- Body of an air-driven 90° swivel unit; 800 a year.
- Datum: output axis z, level with the cylinders; stop end at −y.
- Two Ø50 pistons at x ±38. Seals run at y −38 to −85 and 47 to 94. Air to 8 bar.
- Pinion: teeth Ø54, z −13.5 to 8.5.
- Bearings: Ø85 × 13 from z 28 up, Ø62 × 14 from z −18 down; 9,000 N either way.
- Stop end: two M60 × 1.5 sleeves, 21.5 deep, collars Ø66 × 2 moving ±1.35; clamp screw M8 at z −7.5.
- Far end: cover with Ø51.9 × 6 spigots and the air inlets; M5 at x 0, ±52, z ±28.
- Top cover: pilot Ø87.9 × 2, M3 on R55.3 every 60° except 0°; sensor screws M5 on R50 at 0°, ±30°.
- Bottom cover: Ø83.9 × 6.4, M3 on R37.5 at ±60°, ±120°.
- Machine: M12 at y ±54, Ø16 H7 seats, or M10 from above.
- 4 mm C-slot switches beside the right piston.
- Left side: R1/8 plugs at y −92 and 102, z ±32; R1/8 vent valve at y 0, z 0. G1/8 plugs in both ends at x −68, z ±32.

Two parallel cylinders and switch slots share one section, so the body is sawn from a 6061 extrusion with cored bores, 152 × 80 mm and 246 mm long. It is then milled, bored, honed and hard anodised. The M60 threads lie 38 mm off the body's centre, so they are milled, in the same clamping as the bores.

Each inlet reaches one rear chamber. Cross drillings and two 6 mm passages along the left side lead the air on to the opposite front chamber. The bores widen to Ø52 at the gear window and at the air crescents, with 20° and 30° ramps, so no seal meets an edge.

Each bearing has its own shoulder. The upper one carries 9,000 / 632 mm² = 14 MPa, but only 2 mm of metal lies below it where it crosses a bore. The M12 holes stand between the cylinders, and their Ø18 counterbores leave 2.5 mm to the upper bearing's seat.

The part in FreeCAD (millimetres):

```python
"""Housing."""

import math
import FreeCAD as App
import Part
from FreeCAD import Vector

BORE = 50
BORE_X = 38  # from the pinion's axis to each piston's
M3, M5, M8, M12 = (3, 0.5, 2.5), (5, 0.8, 4.2), (8, 1.25, 6.8), (12, 1.75, 10.2)
M60_FINE = (60, 1.5, 58.5)
G_EIGHTH = (9.728, 0.907, 8.8)
M3_TAP_DEPTH, M3_DRILL_DEPTH = 7, 8.5
DRILL_POINT = 140
EASE = 0.3
BREAK = 0.4
LENGTH, WIDTH, HEIGHT = 246, 152, 80
END, SIDE, TOP = LENGTH / 2, WIDTH / 2, HEIGHT / 2
FLANK_R = 70  # the right side's arc
CORNER, END_CHAMFER = 1.2, 1
SLOT_D, SLOT_SUNK, SLOT_MOUTH = 4.2, 2.5, 2.9  # C-slots for 4 mm magnetic switches
SLOT_ANGLES = (-16.5, -9.5, 9.5, 16.5)
FLUTE_R, FLUTE_DEPTH = 4, 0.7
FLUTE_ANGLES, FLUTE_Z = (-30, -23, 23, 30), 12
PASSAGE_X, PASSAGE_Z, PASSAGE_D = -68, 32, 6  # B above, A below
PORT_TAP, PORT_DRILL = 9, 11
CROSS_Y = {"front": -92, "rear": 102}  # cross drillings from the left side
CROSS_TAP = 6.5
CROSS_DEPTH = {-1: 42, 1: 102}  # to the left bore, to the right bore
GALLERY_D, GALLERY_W, GALLERY_RISE, GALLERY_SHIFT = 40, 6, 13, 10  # crescents that open the drillings into the bores
FEEDS = [("front", -1, -1), ("rear", 1, -1), ("front", 1, 1), ("rear", -1, 1)]  # end, bore, passage: A feeds the first two chambers
BORE_LEAD = 1  # eases the seals in
RELIEF_D, RAMP_ANGLE, GALLERY_MARGIN = 52, 30, 1.5  # at both mouths
WINDOW_ANGLE, WINDOW_Y = 20, 26  # across the gear's window
RAMP_L = (RELIEF_D - BORE) / 2 / math.tan(math.radians(RAMP_ANGLE))
WINDOW_RAMP_L = (RELIEF_D - BORE) / 2 / math.tan(math.radians(WINDOW_ANGLE))
RELIEF_Y = {end: abs(y) - GALLERY_W / 2 - GALLERY_MARGIN for end, y in CROSS_Y.items()}  # where the mouths' reliefs begin
VENT_DEPTH = 14  # from the left side into the left bore
MOUNT_Y, MOUNT_CBORE, MOUNT_CBORE_DEPTH = 54, 18, 11  # M10 socket screws from above
MOUNT_TAP = 28  # M12 from below, 25 engaged
CENTRING_D, CENTRING_DEPTH = 16, 4  # H7, for 16 mm centring sleeves, masked when the housing is anodised
UPPER_BEARING = (60, 85, 13)
LOWER_BEARING = (35, 62, 14)
BEARING_GRIP = 0.01
UPPER_SEAT_D, LOWER_SEAT_D = UPPER_BEARING[1] - BEARING_GRIP, LOWER_BEARING[1] - BEARING_GRIP
UPPER_SEAT_Z, LOWER_SEAT_Z = 28, -18
RING_RELIEF_D, RING_RELIEF = 78, 0.5  # keeps shoulders off the upper bearing's inner ring
REBATE_D, PILOT_H, PILOT_RING_H = 88, 2, 0.75  # H7 for the bearing cover's pilot, with an O-ring under it
REBATE_DEPTH = PILOT_H + PILOT_RING_H
FACE_GROOVE_D, FACE_GROOVE_DEPTH = 67.5, 1.15  # O-ring under the protective cover
GEAR_ROOM_D = 56
COLLAR_ROOM_D, COLLAR_ROOM = 66.5, 3.2  # the sleeves' seats, by depth from the stop face
SEAT_THREAD_END, SEAT_RELIEF_D, SEAT_RELIEF_W = 12, 60.4, 2.5
SEAT_D, SEAT_DEPTH = 57, 23.5
SEAT_LEAD = (M60_FINE[2] - SEAT_D) / 2
CLAMP_SCREW_Z, CLAMP_TAP, CLAMP_DRILL = -7.5, 18, 21  # depths
MARK_Z, MARK_ARC_R, MARK_ARC, MARK_DEPTH = (32.5, 37), 35, 8, 0.2  # the ticks that the stops are read against
DISC_SCREW_R, DISC_SCREW_ANGLES = 55.3, (60, 120, 180, 240, 300)
SENSOR_R = 50
SENSOR_ANGLES = (-30, 0, 30)
SENSOR_TAP, SENSOR_DRILL = 8, 10  # M5 for a sensor bracket
GUARD_D = 84
GUARD_Z = -33.5
GUARD_SCREW_R, GUARD_SCREW_ANGLES = 37.5, (60, 120, 240, 300)
O_GROOVE_W = {1.5: 2, 2: 2.6}  # by cord
LID_SCREWS = [(x, y) for x in (-52, 0, 52) for y in (-28, 28)]
LID_TAP = 11
LID_DRILL = 13.5
ORIGIN, X_AXIS, Y_AXIS, Z_AXIS = Vector(0, 0, 0), Vector(1, 0, 0), Vector(0, 1, 0), Vector(0, 0, 1)


def polar(r, degrees):
    return r * math.cos(math.radians(degrees)), r * math.sin(math.radians(degrees))


def polygon_face(*points):
    return Part.Face(Part.makePolygon([*points, points[0]]))


def turned(*points):
    """A turned piece from its half section's (diameter, z) corners; a third number chamfers that corner."""
    section = polygon_face(*[Vector(d / 2, 0, z) for d, z in chamfered(points)])
    return section.revolve(ORIGIN, Z_AXIS, 360)


def chamfered(points):
    """(diameter, z) corners, with each chamfer worked out as two corners."""
    out = []
    for k, (d, z, *size) in enumerate(points):
        if not size:
            out.append((d, z))
            continue
        for other in (points[k - 1], points[(k + 1) % len(points)]):
            run = math.hypot((other[0] - d) / 2, other[1] - z)
            out.append((d + (other[0] - d) * size[0] / run, z + (other[1] - z) * size[0] / run))
    return out


def drilled(*steps, mouth=0, flat=False):
    """The room of a stepped hole below z = 0: (diameter, depth) steps, a countersunk mouth, and the drill's point."""
    corners, depth = [(0, 0)], 0
    if mouth:
        corners.append((steps[0][0] + 2 * mouth, 0))
        depth = mouth
    for d, end in steps:
        corners += [(d, -depth), (d, -end)]
        depth = end
    point = 0 if flat else steps[-1][0] / 2 / math.tan(math.radians(DRILL_POINT / 2))
    return turned(*corners, (0, -depth - point))


def tapped(thread, tap_depth, drill_depth, mouth=0):
    return drilled((thread[0], tap_depth), (thread[2], drill_depth), mouth=mouth)


def groove(d, floor_d, z, width):
    """The four corners of a groove from z to z + width, in a face of diameter d."""
    return [(d, z), (floor_d, z), (floor_d, z + width), (d, z + width)]


def placed(shape, plane, *places):
    """Copies of a shape at (x, y) places on a plane."""
    return [shape.transformed((plane * App.Placement(Vector(x, y, 0), App.Rotation())).toMatrix()) for x, y in places]


def housing_outline():
    """The extrusion's envelope in (x, z), before slots and flutes."""
    flank_x = SIDE - FLANK_R + math.sqrt(FLANK_R**2 - TOP**2)
    corner_x = CORNER - SIDE
    lines = Part.makePolygon([Vector(x, z, 0) for x, z in (
        (flank_x, TOP), (corner_x, TOP), (-SIDE, TOP - CORNER), (-SIDE, CORNER - TOP), (corner_x, -TOP), (flank_x, -TOP))])
    flank = Part.Arc(Vector(flank_x, -TOP, 0), Vector(SIDE, 0, 0), Vector(flank_x, TOP, 0)).toShape()
    return Part.Face(Part.Wire([*lines.Edges, flank]))


def housing_grooves():
    """The switch slots and flutes that run along the extrusion, in (x, z)."""
    centre = Vector(SIDE - FLANK_R, 0, 0)
    slot_x = FLANK_R - SLOT_SUNK
    slot = Part.makeCylinder(SLOT_D / 2, LENGTH, Vector(slot_x, 0, -LENGTH)).fuse(
        Part.makeBox(2 * SLOT_SUNK, SLOT_MOUTH, LENGTH, Vector(slot_x, -SLOT_MOUTH / 2, -LENGTH)))
    flute = Part.makeCylinder(FLUTE_R, LENGTH, Vector(FLANK_R + FLUTE_R - FLUTE_DEPTH, 0, -LENGTH))
    grooves = [slot.rotated(ORIGIN, Z_AXIS, angle).translated(centre) for angle in SLOT_ANGLES]
    grooves += [flute.rotated(ORIGIN, Z_AXIS, angle).translated(centre) for angle in FLUTE_ANGLES]
    for z in (-FLUTE_Z, FLUTE_Z):
        side_flute = Part.makeCylinder(FLUTE_R, LENGTH, Vector(SIDE + FLUTE_R - FLUTE_DEPTH, z, -LENGTH))
        grooves.append(side_flute.rotated(ORIGIN, Z_AXIS, 180))
    return grooves


def gallery_centre(bore, passage):
    """(x, z) of the crescent that joins a cross drilling to its bore."""
    return bore * BORE_X - GALLERY_SHIFT * (bore > 0), passage * GALLERY_RISE


WINDOW_RELIEF = [(BORE, -WINDOW_Y - WINDOW_RAMP_L), (RELIEF_D, -WINDOW_Y), (RELIEF_D, WINDOW_Y), (BORE, WINDOW_Y + WINDOW_RAMP_L)]
BORE_SECTION = [  # (diameter, y), from the sleeve's seat to the far end
    (RELIEF_D, SEAT_DEPTH - END), (RELIEF_D, -RELIEF_Y["front"]), (BORE, RAMP_L - RELIEF_Y["front"]), *WINDOW_RELIEF,
    (BORE, RELIEF_Y["rear"] - RAMP_L), (RELIEF_D, RELIEF_Y["rear"]), (RELIEF_D, END - BORE_LEAD), (RELIEF_D + 2 * BORE_LEAD, END)]
SLOT_PLACES = [(SIDE - FLANK_R + x, z) for x, z in (polar(FLANK_R - SLOT_SUNK, angle) for angle in SLOT_ANGLES)]

# Each face's z points out of the housing
stop_face = App.Placement(Vector(0, -END, 0), App.Rotation(X_AXIS, 90))
far_face = App.Placement(Vector(0, END, 0), App.Rotation(X_AXIS, -90))
left_face = App.Placement(Vector(-SIDE, 0, 0), App.Rotation(Y_AXIS, -90) * App.Rotation(Z_AXIS, 90))
top_face = App.Placement(Vector(0, 0, TOP), App.Rotation())
underside = App.Placement(Vector(0, 0, -TOP), App.Rotation(X_AXIS, 180))
guard_face = App.Placement(Vector(0, 0, GUARD_Z), App.Rotation(X_AXIS, 180))
relief_end = SEAT_THREAD_END + SEAT_RELIEF_W
cylinder = turned(
    (0, 0), (COLLAR_ROOM_D + 2 * BREAK, 0), (COLLAR_ROOM_D, -BREAK), (COLLAR_ROOM_D, -COLLAR_ROOM), (M60_FINE[0], -COLLAR_ROOM),
    (M60_FINE[0], -SEAT_THREAD_END), (SEAT_RELIEF_D, -SEAT_THREAD_END), (SEAT_RELIEF_D, -relief_end), (SEAT_D, -relief_end, SEAT_LEAD),
    (SEAT_D, -SEAT_DEPTH), *[(d, -END - y) for d, y in BORE_SECTION], (0, -LENGTH))

housing = placed(housing_outline(), stop_face, (0, 0))[0].extrude(Vector(0, LENGTH, 0))
housing = housing.makeChamfer(END_CHAMFER, [e for e in housing.Edges if abs(abs(e.CenterOfMass.y) - END) < 0.01])
rooms = []
for room in housing_grooves():
    rooms += placed(room, stop_face, (0, 0))
slot_mouth_r = SLOT_D / 2 + BREAK
for face in (stop_face, far_face):
    rooms += placed(Part.makeCone(0, slot_mouth_r, slot_mouth_r, Vector(0, 0, -slot_mouth_r)), face, *SLOT_PLACES)
# Cylinders, with the sleeves' seats at the stop end
rooms += placed(cylinder, stop_face, (-BORE_X, 0), (BORE_X, 0))
# Air passages A and B, with a G1/8 port at each end
passages = [(PASSAGE_X, -PASSAGE_Z), (PASSAGE_X, PASSAGE_Z)]
rooms += placed(Part.makeCylinder(PASSAGE_D / 2, LENGTH, Vector(0, 0, -LENGTH)), stop_face, *passages)
for face in (stop_face, far_face):
    rooms += placed(tapped(G_EIGHTH, PORT_TAP, PORT_DRILL), face, *passages)
# Cross drillings and crescents, one to each chamber
for end, bore, passage in FEEDS:
    # The drilling's seam is turned towards the crescent
    drilling = tapped(G_EIGHTH, CROSS_TAP, CROSS_DEPTH[bore]).rotated(ORIGIN, Z_AXIS, 90 * passage)
    rooms += placed(drilling, left_face, (CROSS_Y[end], -passage * PASSAGE_Z))
    x, z = gallery_centre(bore, passage)
    gallery = Part.makeCylinder(GALLERY_D / 2, GALLERY_W, Vector(0, 0, -GALLERY_W / 2))
    rooms += placed(gallery, App.Placement(Vector(x, CROSS_Y[end], z), App.Rotation(X_AXIS, 90)), (0, 0))
# The vent lets out what blows by the piston seals
rooms += placed(tapped(G_EIGHTH, CROSS_TAP, VENT_DEPTH), left_face, (0, 0))
# The pinion's room and bearing seats
rooms.append(turned(
    (0, TOP), (REBATE_D + 2 * EASE, TOP), (REBATE_D, TOP - EASE), (REBATE_D, TOP - REBATE_DEPTH), (UPPER_SEAT_D, TOP - REBATE_DEPTH, EASE), (UPPER_SEAT_D, UPPER_SEAT_Z),
    (RING_RELIEF_D, UPPER_SEAT_Z), (RING_RELIEF_D, UPPER_SEAT_Z - RING_RELIEF), (GEAR_ROOM_D, UPPER_SEAT_Z - RING_RELIEF),
    (GEAR_ROOM_D, LOWER_SEAT_Z), (LOWER_SEAT_D, LOWER_SEAT_Z),
    (LOWER_SEAT_D, GUARD_Z, BREAK), (GUARD_D, GUARD_Z), (GUARD_D, BREAK - TOP), (GUARD_D + 2 * BREAK, -TOP), (0, -TOP)))
rooms.append(turned(*groove(FACE_GROOVE_D - O_GROOVE_W[1.5], FACE_GROOVE_D + O_GROOVE_W[1.5], GUARD_Z, FACE_GROOVE_DEPTH)))
# Mounting holes
mounts = [(0, -MOUNT_Y), (0, MOUNT_Y)]
rooms += placed(drilled((MOUNT_CBORE, MOUNT_CBORE_DEPTH), (M12[2], HEIGHT), mouth=BREAK), top_face, *mounts)
rooms += placed(drilled((CENTRING_D, CENTRING_DEPTH), (M12[0], CENTRING_DEPTH + MOUNT_TAP), mouth=BREAK, flat=True), underside, *mounts)
# Threads for the covers, sensor brackets and clamp shell
rooms += placed(tapped(M3, M3_TAP_DEPTH, M3_DRILL_DEPTH), top_face, *[polar(DISC_SCREW_R, a) for a in DISC_SCREW_ANGLES])
rooms += placed(tapped(M5, SENSOR_TAP, SENSOR_DRILL), top_face, *[polar(SENSOR_R, a) for a in SENSOR_ANGLES])
rooms += placed(tapped(M3, M3_TAP_DEPTH, M3_DRILL_DEPTH), guard_face, *[polar(GUARD_SCREW_R, a) for a in GUARD_SCREW_ANGLES])
rooms += placed(tapped(M5, LID_TAP, LID_DRILL), far_face, *LID_SCREWS)
rooms += placed(tapped(M8, CLAMP_TAP, CLAMP_DRILL), stop_face, (0, CLAMP_SCREW_Z))
# A tick above each stop, across the arc of its adjustment
for x in (-BORE_X, BORE_X):
    tick = polygon_face(
        Vector(x - MARK_DEPTH, -END, MARK_Z[0]), Vector(x + MARK_DEPTH, -END, MARK_Z[0]), Vector(x, MARK_DEPTH - END, MARK_Z[0]))
    rooms.append(tick.extrude(Vector(0, 0, MARK_Z[1] - MARK_Z[0])))
    arc = polygon_face(
        Vector(x + MARK_ARC_R - MARK_DEPTH, -END, 0), Vector(x + MARK_ARC_R + MARK_DEPTH, -END, 0), Vector(x + MARK_ARC_R, MARK_DEPTH - END, 0))
    arc = arc.rotated(Vector(x, 0, 0), Vector(0, -1, 0), 90 - MARK_ARC)
    rooms.append(arc.revolve(Vector(x, 0, 0), Vector(0, -1, 0), 2 * MARK_ARC))

for room in rooms:
    housing = housing.cut(room)

result = housing.removeSplitter()
Part.show(result)
```
